Please design the arm that reaches from a robot's forearm to the wrist's main bearing. Datum: the elbow axis, x toward the elbow, y sideways.

- Forearm body: face at y = -35, ending at x = -164, with M4 threads at x -111, -131, -151, z ±17.
- Wrist bearing: tapered, 17 x 40 x 13.25, cup 11 wide, axis at x = -222.6, z = 0. The cone's back face is at y = -25, and the wrist's body starts there.
- A cap on the wrist's shaft draws the bearing together from outside. Its Ø25.4 boss reaches in, and its Ø39.7 thrust bearing runs against this arm at y = -45.
- Home switch, 28 x 16 x 10.3, middle at x -133, y -35.5, half in the forearm. M3 screw along z at x -144.1, y -40.65; leads leave toward the elbow.

Load: 20 N, 36 mm ahead of the wrist axis. Dry rooms. 150 a year.

The load is small, but any give here shows at the tool, so the arm is one stepped piece of 6061-T6. It is 10 mm thick where it lies on the forearm and 19 mm round the bearing, where the step also hooks over the forearm's end.

The cup's seat is bored from the inner side, 12.25 mm deep and 0.03 mm under size for a press fit. It ends on a shoulder 2.5 mm wide. The wall behind, 6.75 mm thick at the shoulder and 5.25 mm inside it, has a Ø26 hole for the cap's boss, and its outer face backs the thrust bearing. So tapered and thrust bearing squeeze the same wall between them. The end is rounded at 25 mm, which leaves 5 mm of metal round the cup.

Six countersunk M4 screws hold it, flush with the outside. A 10.5 mm slot, open toward the elbow, takes the outer half of the switch and lets its leads out. The switch's screw enters from below, head and all, and clamps it to the slot's upper wall.

The model, in CadQuery:

```python
"""Bearing arm."""

import cadquery as cq

FOREARM = 222.6
CLEARANCE = {2.5: 2.9, 3: 3.4, 4: 4.5, 5: 5.5, 6: 6.6}
CAP_HEAD = {2: 3.8, 2.5: 4.5, 3: 5.5, 4: 7, 5: 8.5, 6: 10}
SUNK_HEAD = 2.24  # ISO 10642 head, in diameters
LEAD_IN = 0.5
PRESS = 0.03

WRIST_BEARING = {"outside": 40, "width": 13.25}
V15 = {
    "holes": [(-11.1, 5.15), (11.1, -5.15)],
    "hump": (12, 20),  # the crown of the free lever, from the body's middle
    "press": 4.5,  # by its peg or cam, at the end of the axis's travel
}  # trips within 4 and has 1.6 more to go
PEG_5_OUT = 5
FORE_X0 = -164
FORE_HALF = 25
FORE_WIDE = -35
LEVER_WAY = (6, -15)
CHEEK_Y0, CHEEK_Y1, CHEEK_X1, CHEEK_SLOT = -45, -26, -103, (-155, 10.5)
CHEEK_SCREWS = [(x, z) for x in (-111, -131, -151) for z in (-17, 17)]
TIE_HOLE = 3.2
CHEEK_TIE = [(-121, 21)]
SWITCH_5_X = -133
SWITCH_5_THREAD = 13
WRIST_Y0 = -25
CHEEK_BORE, CHEEK_RELIEF = 26, 35

WRIST = (-FOREARM, 0)
SWITCH_5_Y = LEVER_WAY[1] - PEG_5_OUT + V15["press"] - V15["hump"][1]
SWITCH_5_HOLES = [(SWITCH_5_X - x, SWITCH_5_Y + y) for x, y in V15["holes"]]


def side(y):
    """The sketch plane (x, z) at y; it extrudes toward -y."""
    return cq.Workplane("XZ", origin=(0, y, 0))


WRIST_CUP_Y = WRIST_Y0 - WRIST_BEARING["width"]

end, slot = CHEEK_SLOT
cheek = (
    side(CHEEK_Y1)
    .moveTo(CHEEK_X1, -FORE_HALF)
    .lineTo(WRIST[0], -FORE_HALF)
    .threePointArc((WRIST[0] - FORE_HALF, 0), (WRIST[0], FORE_HALF))
    .lineTo(CHEEK_X1, FORE_HALF)
    .close()
    .extrude(CHEEK_Y1 - CHEEK_Y0)
)
cheek = cheek.cut(
    cq.Workplane("XY")
    .box(CHEEK_X1 - FORE_X0, CHEEK_Y1 - FORE_WIDE, 2 * FORE_HALF, centered=False)
    .translate((FORE_X0, FORE_WIDE, -FORE_HALF))
)
cheek = cheek.cut(
    side(FORE_WIDE)
    .center(CHEEK_X1, 0)
    .rect(2 * (CHEEK_X1 - end), slot)
    .extrude(FORE_WIDE - CHEEK_Y0)
    .edges("|Y")
    .fillet(2.2)
)

# A bored or reamed seat with its lead-in.
seat = (WRIST_BEARING["outside"] - PRESS) / 2
wrist_bore = (
    cq.Workplane("XY", origin=(WRIST[0], 0, 0))
    .polyline(
        [
            (0, CHEEK_Y1),
            (seat + LEAD_IN, CHEEK_Y1),
            (seat, CHEEK_Y1 - LEAD_IN),
            (seat, WRIST_CUP_Y),
            (CHEEK_RELIEF / 2, WRIST_CUP_Y),
            (CHEEK_RELIEF / 2, WRIST_CUP_Y - 1.5),
            (CHEEK_BORE / 2, WRIST_CUP_Y - 1.5),
            (CHEEK_BORE / 2, CHEEK_Y0),
            (0, CHEEK_Y0),
        ]
    )
    .close()
    .revolve(360, (0, 0, 0), (0, 1, 0))
)
cheek = cheek.cut(wrist_bore)

cheek = (
    cheek.copyWorkplane(side(CHEEK_Y0))
    .pushPoints(CHEEK_SCREWS)
    .cskHole(CLEARANCE[4], SUNK_HEAD * 4, 90, depth=FORE_WIDE - CHEEK_Y0)
)
cheek = (
    cheek.copyWorkplane(side(CHEEK_Y0))
    .pushPoints(CHEEK_TIE)
    .hole(TIE_HOLE, depth=FORE_WIDE - CHEEK_Y0)
)

# The heads of the pitch switch's screws pass through the slot's lower wall and clamp the switch to its upper one.
cheek = cheek.cut(
    cq.Workplane("XY", origin=(0, 0, -FORE_HALF))
    .pushPoints(SWITCH_5_HOLES[1:])
    .circle((CAP_HEAD[3] + 0.3) / 2)
    .extrude(FORE_HALF)
)
cheek = (
    cheek.copyWorkplane(cq.Workplane("XY", origin=(0, 0, FORE_HALF)))
    .pushPoints(SWITCH_5_HOLES[1:])
    .cboreHole(3, CLEARANCE[3], FORE_HALF - SWITCH_5_THREAD, depth=FORE_HALF)
)

result = cheek
```
